We need 20,000 sleeves a year for the rear needle bore of a paint spray gun, where each guides the needle's collar, holds the paint adjusting screw and lets air cross the bore without leaking. From the body's rear face, 12.4 mm across, the bore is 10 mm wide to a depth of 36 mm and 9.5 mm from there to its open front at 45.5 mm; a 5 mm air way crosses it at 32.5 mm, tilted 15° from square, at up to 6.9 bar, and feeds outlets of 10.3 mm² in all. The collar, 6.4 mm thick, has its rear end 32.5 mm deep and slides back 3.7 mm against a 6.1 mm spring, while the M8 x 1 screw has its tip 8.5 to 12.2 mm deep and can be pushed backward with 267 N.

Air has to get round the sleeve, so it has a groove 8 mm across and 7 mm wide at the air way. The two paths round it give 2 × 7 × 1 = 14 mm², more than the outlets' 10.3 mm².

A land on each side of the groove seals it, ground 0.02 mm oversize and pressed in with anaerobic sealant. The front land is 9.52 mm and the rear one 10.02 mm, so the front land passes the 10 mm bore freely and grips only in its own seat. The rear land is 9.2 mm long; the screw's 267 N loads it in shear with 267 / (π × 10 × 9.2) = 0.9 MPa.

The sleeve is turned from brass C360. Its 6.5 mm bore guides 11 mm of the collar and leaves 0.75 mm of wall under the groove. A flange of 11.5 mm sets its depth on the rear face.

CAD program (OpenSCAD, mm):

```openscad
/*
Guide sleeve, with z running back from its front end; the body's rear face is at z = 43.5.

REAR_X and SLEEVE_X are the places of that face and that end, measured back from the face of the gun's air cap, between its horns.
*/

$fn = 96;
eps = 0.01;

M8 = [8, 1];
REAR_X = 120.5;
SLEEVE_X = 77;
SLEEVE_NOSE = 9.5;
SLEEVE_D = 10;
SLEEVE_TIGHT = 0.02;
SLEEVE_LANDS = [[0.8, 7.5], [14.5, 24.5]];
SLEEVE_L = REAR_X - SLEEVE_X;

stock = 0;

nose = SLEEVE_NOSE + SLEEVE_TIGHT + stock;
tight = SLEEVE_D + SLEEVE_TIGHT + stock;
slack = SLEEVE_D - 0.1;
front = SLEEVE_LANDS[0];
rear = SLEEVE_LANDS[1];

d = M8[0];
pitch = M8[1];
core = d - pitch;
start = SLEEVE_L + 1;
end = SLEEVE_L - 14;

// Revolves corners (diameter, z), closed along the z axis.
module turn(corners) {
    rotate_extrude()
        polygon(concat(
            [[0, corners[0][1]]],
            [for (c = corners) [c[0] / 2, c[1]]],
            [[0, corners[len(corners) - 1][1]]]
        ));
}

// stepped, so that each land meets only its own seat
module sleeve() {
    turn([
        [SLEEVE_NOSE - 0.5, 0],
        [nose, front[0]],
        [nose, rear[0]],
        [tight, rear[0] + front[0]],
        [tight, rear[1]],
        [slack, rear[1]],
        [slack, SLEEVE_L],
        [11.5, SLEEVE_L],
        [11.5, SLEEVE_L + 0.7],
        [10.9, SLEEVE_L + 1]
    ]);
}

// the air passes round here
module groove() {
    translate([0, 0, front[1]])
        linear_extrude(rear[0] - front[1])
            difference() {
                circle(r = 20);
                circle(d = 8);
            }
}

// the female thread, and its core hole, which runs on beyond it to the point of a 118 degree drill
module thread() {
    translate([0, 0, end])
        cylinder(d = d, h = start - end + eps);
}

module drill() {
    rotate_extrude()
        polygon([
            [0, start + eps],
            [core / 2, start + eps],
            [core / 2, end - 2],
            [0, end - 2 - 0.3 * core]
        ]);
}

difference() {
    sleeve();
    groove();
    translate([0, 0, -eps])
        cylinder(d = 6.5, h = SLEEVE_L + eps);
    thread();
    drill();
}
```
